Design the fitting that joins a drone's front landing bow to its thin belly.

- Datum: the bow's centre, z up from the ground.
- Below: a flat strip, 30 wide fore and aft, top face at z 170, held by four M4 screws at ±15 across and ±7 along.
- Above: a tapped metal plate, 44 × 26 × 4.76, underside at z 182.
- Around: two 1.5 mm formed ABS shells that meet on the centreline. Their belly opening is 32 long and reaches up to z 181. The outside should continue the belly's curve.
- The shells' seam also needs backing from the nose ring, 61 ahead, to a cross frame 44 behind.
- Worst load: the whole 10 kg aircraft on one foot, 98 N up at 217 from the centreline.
- Outdoors, wet grass and grit. 120 a year.

One foot taking 98 N at 217 mm puts 21.3 N m into a belly only 1.5 mm thick, so the fitting has to spread it. I sinter it in PA12, because it combines a curved outside, a flat seat and an inner flange in one piece.

The bow bears on a flat 48 mm wide and 31.7 mm long. Between bow and plate lie 12 mm of solid nylon, which the four screws clamp through 4.5 mm holes. With the bow levering about the flat's edge, the far pair of screws pulls about 460 N. The plate passes that to the nylon at roughly 0.85 MPa, and a close pocket keeps it in place for bonding.

Inside the shells a flange up to 76 × 42 mm laps the opening by 5 mm fore and aft. A 20 mm wide strip with a 3 mm web runs on along the seam from ring to frame. The outer rims end in an upright 1.2 mm land, since the belly's curve would otherwise run out to a feather edge.

The model, in build123d:

```python
"""Leg pad. x to port, y aft, z up from the ground; the bow's centre is at y = -272."""

import functools
import math
from bisect import bisect
from itertools import accumulate
from build123d import *

BOND = 0.15  # glue line
DOME_Y = -362
DOME_Z = 245
POD_WALL = 1.5
NOSE_RING_L = 29
TRIM_R = 6.5
POD_ROWS = [(DOME_Y - 10, 47, 199, 291, (2, 2), DOME_Z), (DOME_Y, 49, 196, 294, (2, 2), DOME_Z), (-330, 56, 186, 304, (2.05, 2.1), 245), (-280, 65, 175, 317, (2.1, 2.3), 246), (-220, 72, 168, 330, (2.2, 2.5), 248),
            (-150, 76, 164, 341, (2.2, 2.6), 250), (-80, 73, 163, 350, (2.2, 2.7), 250), (-10, 65, 164, 354, (2.2, 2.8), 250), (60, 54, 168, 358, (2.4, 2.8), 248),
            (120, 45, 174, 362, (3, 2.6), 242), (170, 32, 182, 362, (3, 2.4), 234), (214, 14, 196, 362, (2.6, 2.2), 228)]
LEG_PAD = (24, 16, 181)
PAD_LAND = 1.2  # the least thickness at the leg pad's rims; filled epoxy fairs them into the belly
FLOOR_FRAME_Y = (-228, -62)
KEEL_W = 20
KEEL_WEB = (3, 8)
FRONT_BOW_Y = -272
FRONT_BOW = [(0, 170), (66, 170), (210, 45), (218, 3.52)]
FRONT_BOW_HOLES = [(x, y) for x in (-15, 15) for y in (-7, 7)]
BELLY_PLATE = (44, 26, 4.76)
BELLY_PLATE_Z = 182
ADD, CUT, KEEP = Mode.ADD, Mode.SUBTRACT, Mode.INTERSECT
Y = Vector(0, 1, 0)
Z = Vector(0, 0, 1)
STANDING = (Align.CENTER, Align.CENTER, Align.MIN)
ALONG_Y = Plane((0, 0, 0), x_dir=Y, z_dir=Z)


def facing(at, way):
    """A place whose z points along way."""
    return Location(Plane(at, z_dir=way))


def block(x, y, z, mode=ADD, r=0):
    """A box between three pairs of limits; r rounds its upright edges."""
    with BuildSketch(Plane.XY.offset(min(z))) as plan:
        with Locations((sum(x) / 2, sum(y) / 2)):
            size = abs(x[1] - x[0]), abs(y[1] - y[0])
            RectangleRounded(*size, r) if r else Rectangle(*size)
    extrude(plan.sketch, abs(z[1] - z[0]), mode=mode)


def rounds(d, starts, way, length, mode=CUT):
    """Bores, or bosses, from each start along way."""
    with Locations([facing(at, way) for at in starts]):
        Cylinder(d / 2, length, align=STANDING, mode=mode)


def pm(half, middle=0):
    return middle - half, middle + half


def cross_section(x, y0, y1, z0, z1, n, mid):
    """The outline across X at x: y0 to y1 wide at height mid, z0 to z1 high. n, above and below: 2 an ellipse, 3 full."""
    y, half, edges = (y0 + y1) / 2, (y1 - y0) / 2, []
    for high, power in zip((z1 - mid, z0 - mid), n):
        turns = [k * math.pi / 400 for k in range(401)]
        rise = [abs(math.sin(t)) ** (2 / power) if 0 < k < 400 else 0 for k, t in enumerate(turns)]
        fine = [Vector(x, y + half * math.copysign(abs(math.cos(t)) ** (2 / power), math.cos(t)), mid + high * r) for t, r in zip(turns, rise)]
        run = [0, *accumulate((b - a).length for a, b in zip(fine, fine[1:]))]
        spots = [(bisect(run, s := run[-1] * k / 12) - 1, s) for k in range(1, 12)]
        points = [fine[0], *(fine[i] + (fine[i + 1] - fine[i]) * ((s - run[i]) / (run[i + 1] - run[i])) for i, s in spots), fine[-1]]
        ways = [Vector(0, 0, way * high).normalized() * (run[-1] / 12) for way in (1, -1)]
        edges.append(Edge.make_spline(points, ways, parameters=list(range(13)), scale=False))
    return Wire(edges)


def rounded(row, depth, how):
    """Rows that close an end over depth: a "dome", or a barrel about "z"."""
    x, y0, y1, z0, z1, n, mid = row
    out = []
    for f in (0.12, 0.2, 0.3, 0.4, 0.5, 0.6, 0.7, 0.8, 0.87, 0.93, 0.97, 0.99, 1):
        fz = f if how == "dome" else 1 - (1 - f) ** 4 * 0.1
        out.append((x + depth * (1 - math.sqrt(1 - f * f)), y0 * f, y1 * f, mid + (z0 - mid) * fz, mid + (z1 - mid) * fz, n, mid))
    return out


def even(rows, count):
    """Rows at even steps, on curves that pass through the given ones and never overshoot them."""
    flat = [(*r[:5], *r[5], r[6]) for r in rows]
    steps = [math.hypot(b[0] - a[0], max(abs(v - u) for u, v in zip(a[1:5], b[1:5]))) for a, b in zip(flat, flat[1:])]
    rates = [[(v - u) / h for u, v in zip(a, b)] for a, b, h in zip(flat, flat[1:], steps)]
    slopes = [rates[0], *([2 * p * q / (p + q) if p * q > 0 else 0 for p, q in zip(a, b)] for a, b in zip(rates, rates[1:])), rates[-1]]
    out = []
    for i in range(count):
        s, k = i * sum(steps) / (count - 1), 0
        while k < len(steps) - 1 and s > steps[k]:
            s, k = s - steps[k], k + 1
        t, h = s / steps[k], steps[k]
        r = [(1 + 2 * t) * (1 - t) ** 2 * a + t * (1 - t) ** 2 * h * p + t * t * (3 - 2 * t) * b + t * t * (t - 1) * h * q for a, b, p, q in zip(flat[k], flat[k + 1], slopes[k], slopes[k + 1])]
        out.append((*r[:5], (r[5], r[6]), r[7]))
    return out


@functools.cache
def body(rows, wall=0.0, start=None, end=None, past=1.0, count=30):
    """A smooth solid along y through rows; with wall, the room inside it, which runs past a square end. start, end: (depth, how) closes that end."""
    rows = [(y, -half, half, z0, z1, n, mid) for y, half, z0, z1, n, mid in rows]
    near = [(rows[max(k - 1, 0)], rows[min(k + 1, len(rows) - 1)]) for k in range(len(rows))]
    fuller = lambda n, size: 1 / (0.5 - math.log2((size * 2 ** (0.5 - 1 / n) - wall) / (size - wall)))  # keeps the wall even in the corners
    rows = [(r[0], *(r[i] + wall * math.hypot(1, (b[i] - a[i]) / (b[0] - a[0])) * (1 if i % 2 else -1) for i in range(1, 5)), tuple(fuller(n, r[2]) for n in r[5]), r[6]) for r, (a, b) in zip(rows, near)]
    for way, how in ((1, start), (-1, end)):
        first, *rest = rows[::way]
        first = (first[0] + way * (wall if how else -past * bool(wall)), *first[1:])
        rows = ((rounded(first, way * (how[0] - wall), how[1]) if how else [first]) + rest)[::way]
    return Solid.make_loft([ALONG_Y * cross_section(*r) for r in even(rows, count)])


def pod_body(wall=0.0):
    return body(tuple(POD_ROWS), wall, end=(14, "z"), count=40)


def pod_liner():
    """The room inside the shells, less the glue line: the fittings are cut from it."""
    return pod_body(POD_WALL + BOND)


def leg_notch(grown=0.0):
    """In side view, the opening in the belly for the front legs' pad."""
    with BuildSketch() as notch:
        with Locations((FRONT_BOW_Y, LEG_PAD[2] - 15)):
            RectangleRounded(2 * (LEG_PAD[1] + grown), 30 + 2 * grown, TRIM_R + grown)
    return notch.sketch


def through(side_view, mode):
    extrude(Plane.YZ * side_view, 100, both=True, mode=mode)


def seam_strip(y, z=(150, 200)):
    """A lap behind the shells' seam, with a web along it. It is drawn too deep, and then trimmed to the liner."""
    with BuildPart(mode=Mode.PRIVATE) as web:
        block(pm(KEEL_WEB[0] / 2), y, z)
        add(pod_body(2 * POD_WALL).moved(Pos(0, 0, KEEL_WEB[1])), mode=CUT)
    block(pm(KEEL_W / 2), y, z)
    add(pod_body(2 * POD_WALL), mode=CUT)
    add(web.part)


def belly(hull, top):
    """The hull below top. Its last stretch is upright, so that the rim ends in a land and not in a feather edge."""
    with BuildPart(mode=Mode.PRIVATE) as low:
        add(hull)
        block(pm(100), pm(40, FRONT_BOW_Y), (100, top - PAD_LAND), KEEP)
        extrude(low.faces().filter_by(Plane.XY).sort_by(Axis.Z)[-1], PAD_LAND, dir=Z)
    return low.part


half, long, top = LEG_PAD
with BuildPart() as strip:
    seam_strip((DOME_Y + NOSE_RING_L + BOND, FLOOR_FRAME_Y[0] - BOND))
    add(pod_liner(), mode=KEEP)
with BuildPart() as flange:
    add(belly(pod_liner(), BELLY_PLATE_Z + 5.5))
    block(pm(38), pm(long + 5, FRONT_BOW_Y), (150, 200), KEEP)
    add(strip.part)
with BuildPart() as pad:
    add(belly(pod_body(), top - BOND))
    block(pm(half), pm(long + 1, FRONT_BOW_Y), (FRONT_BOW[0][1], top))
    through(leg_notch(-BOND), KEEP)
    add(flange.part)
    block(pm(BELLY_PLATE[0] / 2 + BOND), pm(BELLY_PLATE[1] / 2 + BOND, FRONT_BOW_Y), (BELLY_PLATE_Z, 200), CUT, r=3)
    rounds(4.5, [(x, FRONT_BOW_Y + y, 160) for x, y in FRONT_BOW_HOLES], Z, 25)

result = pad.part
```
